Each large joint of a robot arm reads its output angle from a magnetic ring on a hollow tube through the joint's middle. The ring runs in a small ball bearing, and this part holds that bearing and the reading head. It is the top of a stack of electronics.

- Bearing: 30 × 37 × 4 mm, outer ring bonded in, inserted from above. Its place along the axis sets a 0.5 mm air gap, so it needs a definite stop.
- Reading head: a flat ring under this part, 84 mm outside, 41 inside, 1.6 thick. It is a bought circuit board, with no holes but the three for the screws. It must be concentric with the bearing.
- Three M3 standoffs on a 74 mm circle, 120° apart; M3 × 10 screws clamp part and head on them.
- Leads must be tied down beside the bearing.
- No outside load beyond the cables' pull. Keep within 90 mm diameter.
- 900 a year.

Head and bearing must share one axis, so both seats belong on one turned piece. I turn a disc of 84 mm diameter and 4 mm thickness, the bearing's own width, from 6061 hollow bar.

The bearing's seat is 37.03 mm, which leaves a thin glue line. Below it a lip of 35 mm bore stops the outer ring, and so fixes the air gap without shims. The outside of that lip serves a second time: it is a spigot of 40.96 mm, 1.6 long, that fills the reading head's 41 mm bore and centres it.

Three 3.4 mm holes take the screws. Through 4 mm of plate and 1.6 of head, an M3 × 10 still enters the standoff by 4.4 mm.

Six further holes of 4 mm lie in pairs between the screws, for cable ties. The reading head lies flat under them and closes them, and a bought circuit board can't be drilled, so holes alone would tie down no lead. A groove 4 mm wide and 2 mm deep, milled in the plate's underside, therefore joins the two holes of each pair. A 2.5 mm tie goes down one hole, along above the head and up the other. The ties are threaded before the head goes on.

CAD program (build123d, mm):

```python
"""Arm cable plate."""

import math
from types import SimpleNamespace as Sizes
from build123d import *

CLEAR = {3: 3.4, 4: 4.5, 5: 5.5, 6: 6.6, 8: 9, 10: 11, 12: 13.5, 16: 17.5}
REGISTER_PLAY = 0.04
GLUE_PLAY = 0.06
SHOULDER_FACE = Sizes(d=160, socket=140, deep=16, count=24, m=6, screw=20, row=9, tape=17, pilot=110, thick=20, dowel=4, pin_circle=124)
ARM_TRAIN = Sizes(
    spline_top=54, seat=64, roof=67, recess=7, generator=14, stack=(74, 110), winding=6, can_floor=118, can_top=131,
    bearing=(35, 47, 7), rear_bearing=120, shaft_bore=28, shaft_end=33, flats=31, rotor_seat=39, shaft_top=156, seal=(35, 4),
    brake=(84, 18), brake_m=4, brake_screw=25, post_circle=74, encoder=1.6, ring=(50, 5), ring_bearing=(30, 37, 4), posts=(10, 12),
    tube=(25, 2), tube_start=-SHOULDER_FACE.deep, bush=(18, 8, 3), board=(128, 30), board_flat=54, notch=10,
    plug_r=52.5, plug_high=21, plug_pitch=5.7, headroom=8, harness=8, lead=4, wire=2.9, swing=14,  # Mega-Fit plugs as mated, PTFE wire of 12 AWG
    plugs=Sizes(bus=43, thermistor=113, brake=213, motor_encoder=226, output_encoder=242, link_in=264, link_out=287),
    plug_pegs=[(-10.9, 51.9), (10.9, 51.9), (31.6, 40.4), (42.5, 28.7), (31.6, -40.4), (42.5, -28.7)])
POST_ANGLE = 30
TIE_HOLE, TIE_GROOVE = 4, 2  # diameter, and depth of the groove that joins a pair


def polar(d, count, start=0):
    return [(d / 2 * math.cos(a), d / 2 * math.sin(a)) for a in (math.radians(start + 360 * k / count) for k in range(count))]


def corners(points):
    """The closed chain through (x, y[, radius]) as lines (a, b) and arcs (a, middle, b)."""
    turns = []
    for before, here, after in zip([points[-1], *points], points, [*points[1:], points[0]]):
        p, size = Vector(*here[:2]), here[2] if len(here) > 2 else 0
        back, on = (Vector(*before[:2]) - p).normalized(), (Vector(*after[:2]) - p).normalized()
        half = math.radians(back.get_angle(on)) / 2
        if size > 0:
            reach = size / math.tan(half)
            turns.append((p + back * reach, p + (back + on).normalized() * (size / math.sin(half) - size), p + on * reach))
        else:
            turns.append((p - back * size, p - on * size))
    chain = [piece for turn, following in zip(turns, [*turns[1:], turns[0]]) for piece in (turn, (turn[-1], following[0]))]
    return [piece for piece in chain if (piece[0] - piece[-1]).length > 1e-6]


def outline(points, on=Plane.XY):
    """A sketch of one closed outline on a plane."""
    with BuildSketch(on, mode=Mode.PRIVATE) as sketch:
        with BuildLine():
            for piece in corners(points):
                Line(*piece) if len(piece) == 2 else ThreePointArc(*piece)
        make_face()
    return sketch.sketch


def turned(profile, on=Plane.XY, mode=Mode.ADD):
    """Revolves a half section of (diameter, z[, radius]) about the plane's normal."""
    section = outline([(d / 2, *rest) for d, *rest in profile], Plane(on.origin, on.x_dir, -on.y_dir))
    revolve(section, Axis(on.origin, on.z_dir), mode=mode)


def rod(d, z0, z1, at=((0, 0),), on=Plane.XY, mode=Mode.ADD):
    with Locations(*[on.location * Pos(x, y, (z0 + z1) / 2) for x, y in at]):
        Cylinder(d / 2, abs(z1 - z0), mode=mode)


def hole(d, z0, z1, at=((0, 0),), on=Plane.XY):
    rod(d, z0, z1, at, on, Mode.SUBTRACT)


def posts(t):
    return polar(t.post_circle, 3, POST_ANGLE)


def cable_plate_profile(t):
    _, d, thick = t.ring_bearing
    spigot, seat = d + 4 - REGISTER_PLAY, d + GLUE_PLAY / 2
    return [(d - 2, -t.encoder), (spigot, -t.encoder, -0.3), (spigot, 0), (t.brake[0], 0, -0.3), (t.brake[0], thick, -0.3), (seat, thick, -0.3), (seat, 0), (d - 2, 0)]


t = ARM_TRAIN

with BuildPart() as plate:
    turned(cable_plate_profile(t))
    hole(CLEAR[3], 0, t.ring_bearing[2], posts(t))
    hole(TIE_HOLE, 0, t.ring_bearing[2], polar(t.post_circle - 2, 3, POST_ANGLE + 45) + polar(t.post_circle - 2, 3, POST_ANGLE + 75))  # for cable ties
    # The reading head closes these holes from below, so a tie passes above it in a groove from hole to hole
    middle, half = polar(t.post_circle - 2, 1, 15)[0]
    with Locations(*[Rot(0, 0, POST_ANGLE + 60 + 120 * k) * Pos(middle, 0, TIE_GROOVE / 2) for k in range(3)]):
        Box(TIE_HOLE, 2 * half, TIE_GROOVE, mode=Mode.SUBTRACT)

result = plate.part
```
